The skids under a drone are open carbon tubes, whose cut ends would scratch what they touch and let in dirt. We need a closure for them.

- Tube: 10 mm outside, 8 mm inside, with a 0.3 mm chamfer at its outer edge.
- A foam sleeve, 21 mm in diameter, sits next to the closure on the tube and carries the weight. The closure must stay well inside that diameter, so that it doesn't touch flat ground.
- It takes knocks end-on, stays on without glue, and comes off by hand when the sleeve is changed.
- It lives outdoors, in sun and wet.
- Each kit has four tube ends, which makes 40,000 a year.

A soft cup over the outside covers the sharp edge, which a plug in the bore would leave bare. EPDM stands sun and water, and a cup is simple to compression mould, parted at its mouth.

The bore is 9.5 mm, so the 10 mm tube stretches it by 5 %. It grips over 11.5 mm of length, and a chamfer at the mouth starts it on the tube. The wall is 1.45 mm, which brings the outside to 12.4 mm, 4.3 mm inside the foam sleeve's surface. The closed end is thicker, 2.5 mm, because it takes the knocks. Its outer edge has a 1 mm radius.

The model, in OpenSCAD:

```openscad
// Skid cap. The origin is the floor of the bore, where the skid ends.

$fn = 96;

LEAD_IN = 0.5;
CAP_BORE = 9.5;
CAP_D = 12.4;
CAP_L = 14;
CAP_END = 2.5;
CAP_EDGE = 1;

module cap() {
    bottom = CAP_END - CAP_L;

    rotate_extrude()
        polygon(concat(
            [
                [0, 0],
                [CAP_BORE / 2, 0],
                [CAP_BORE / 2, bottom + LEAD_IN],
                [CAP_BORE / 2 + LEAD_IN, bottom],
                [CAP_D / 2, bottom]
            ],
            // rounded edge of the closed end
            [for (i = [0 : 24])
                [CAP_D / 2 - CAP_EDGE + CAP_EDGE * cos(i * 90 / 24),
                 CAP_END - CAP_EDGE + CAP_EDGE * sin(i * 90 / 24)]],
            [[0, CAP_END]]
        ));
}

cap();
```
